This is the cover on a toy car's left side, which cats claw and owners grip. Measure x forward from the wheel's axis, height from the hull's middle, and y outward from the car's centre.

The hull's opening is an oval of radius 12.6 about x = 2 and 32, its skin at y = 20. Behind it a groove of radius 13.3 leaves 0.55 free in front of the backing plate. That plate fills y = 16.9 to 18.1, and has holes of 2.4 at x = 16, 7 above and below the middle. Its collar, 8.4 across, stands out round the wheel's axis, 4.75 below the middle.

A button flap, 18.4 x 12.2 oval, centred at x = 32.6, rises through the panel and is peeled open with a nail at its front. Its strap, 8 wide and 1 thick, lies on the plate from there to an eye of 13 round the collar. The wheel's skirt turns at y = 20.4. 200,000 a year.

Silicone takes claws and grips the fingers, and it lets the panel go in without screws. It is compression moulded.

The panel is 1.9 thick and ends flush with the hull at y = 20, 0.4 short of the turning skirt. A rim 0.55 thick and 13.2 in radius sits in the groove, where the hull traps it. Two pegs of 2.4 go through the plate; their barbs spread to 3.1 behind it and hold the panel while the hull is still open. Being soft, they strip out of the mould.

The flap's opening is 0.1 larger all round. The strap gets a bed 1 deep in the back, which leaves 0.9 of panel over it. The grip grooves are therefore only 0.3 deep, 0.55 wide at a pitch of 1.6, and stop round the flap and collar. A notch 1 deep at the flap's front end lets a nail in.

The model, in FreeCAD:

```python
"""Left panel. x points forward from the wheel's axis, y down from the hull's middle, and z outward from the car's centre."""

import FreeCAD as App
import Part
from FreeCAD import Vector

BODY_Z = 23.5
REAR_X, NOSE_X = 2, 32  # centres of the round ends
SIDE_Y = 20
OPENING_R = 12.6
PLATE_IN, PLATE_OUT, PLATE_R = 16.9, 18.1, 13.2
COLLAR_D = 8.4
LUGS, LUG_D = [(16, y) for y in (-7, 7)], 2.4
RIB_ANGLE, RIB_PITCH, RIB_GAP, RIB_DEPTH = 60, 1.6, 0.55, 0.3
FLAP_X = 32.6
FLAP_L = 18.4
FLAP_H = 12.2
STRAP_W, STRAP_T, STRAP_EYE = 8, 1, 13  # the flap's tether lies under the panel, with its eye round the collar
FLAP_ROOT = 25
WHEEL_R = 18.75
AXLE_DROP = BODY_Z - WHEEL_R
BARB = 0.35


def rod(x, y, z0, z1, d):
    return Part.makeCylinder(d / 2, abs(z1 - z0), Vector(x, y, min(z0, z1)))


def oval(length, width, z, height, x=0):
    r = width / 2
    x0, x1 = x - length / 2 + r, x + length / 2 - r
    outline = Part.Wire([
        Part.LineSegment(Vector(x0, -r, z), Vector(x1, -r, z)).toShape(),
        Part.Arc(Vector(x1, -r, z), Vector(x1 + r, 0, z), Vector(x1, r, z)).toShape(),
        Part.LineSegment(Vector(x1, r, z), Vector(x0, r, z)).toShape(),
        Part.Arc(Vector(x0, r, z), Vector(x0 - r, 0, z), Vector(x0, -r, z)).toShape(),
    ])
    return Part.Face(outline).extrude(Vector(0, 0, height))


def side_oval(r, z, height):
    return oval(NOSE_X - REAR_X + 2 * r, 2 * r, z, height, (NOSE_X + REAR_X) / 2)


def barbed_peg(x, y, d):
    """A silicone peg that is pushed through a backing plate and spreads behind it."""
    barb = Part.makeCone(d / 2 - 0.2, d / 2 + BARB, 1.1, Vector(x, y, PLATE_IN - 1.1))
    return rod(x, y, PLATE_IN, PLATE_OUT, d).fuse(barb)


def side_panel(hand, smooth):
    """A ribbed panel for the right (1) or left (-1) side; the ribs stop short of the smooth field."""
    floor = SIDE_Y - RIB_DEPTH
    place = App.Placement(Vector((NOSE_X + REAR_X) / 2, 0, floor), App.Rotation(Vector(0, 0, 1), hand * RIB_ANGLE))
    bars = []
    for i in range(-16, 17):
        bar = Part.makeBox(70, RIB_GAP, RIB_DEPTH, Vector(-35, i * RIB_PITCH - RIB_GAP / 2, 0))
        bars.append(bar.transformed(place.toMatrix()))
    field = side_oval(OPENING_R - 0.75, floor, RIB_DEPTH).cut(smooth)
    field = field.cut(rod(0, -hand * AXLE_DROP, floor, SIDE_Y, COLLAR_D + 2))
    grooves = field.common(Part.makeCompound(bars))

    panel = side_oval(OPENING_R - 0.03, PLATE_OUT, SIDE_Y - PLATE_OUT)
    panel = panel.fuse(side_oval(PLATE_R, PLATE_OUT, 0.55)).removeSplitter()  # the rim that the shells trap
    panel = panel.cut(Part.makeCompound([s for s in grooves.Solids if s.Volume > 0.5 * RIB_DEPTH]))
    panel = panel.cut(rod(0, -hand * AXLE_DROP, PLATE_OUT, SIDE_Y, COLLAR_D))
    return panel.multiFuse([barbed_peg(x, y, LUG_D) for x, y in LUGS]).removeSplitter()


def flap_strap(extra):
    """The flap's tether, or with extra its bed in the panel."""
    width = STRAP_W + 2 * extra
    strap = Part.makeBox(FLAP_ROOT, width, STRAP_T, Vector(0, -width / 2, PLATE_OUT))
    strap = strap.fuse(rod(0, AXLE_DROP, PLATE_OUT, PLATE_OUT + STRAP_T, STRAP_EYE + 2 * extra))
    strap = strap.cut(rod(0, AXLE_DROP, PLATE_OUT, PLATE_OUT + STRAP_T, COLLAR_D - 2 * extra))
    return strap.removeSplitter()


panel = side_panel(-1, oval(FLAP_L + 1.6, FLAP_H + 1.6, SIDE_Y - RIB_DEPTH, RIB_DEPTH, FLAP_X))
panel = panel.cut(oval(FLAP_L + 0.2, FLAP_H + 0.2, PLATE_OUT, SIDE_Y - PLATE_OUT, FLAP_X))
panel = panel.cut(flap_strap(0.1))
panel = panel.cut(rod(FLAP_X + FLAP_L / 2 - 2.8, 0, SIDE_Y - 1, SIDE_Y, 7))  # nail notch

result = panel.removeSplitter()
Part.show(result)
```
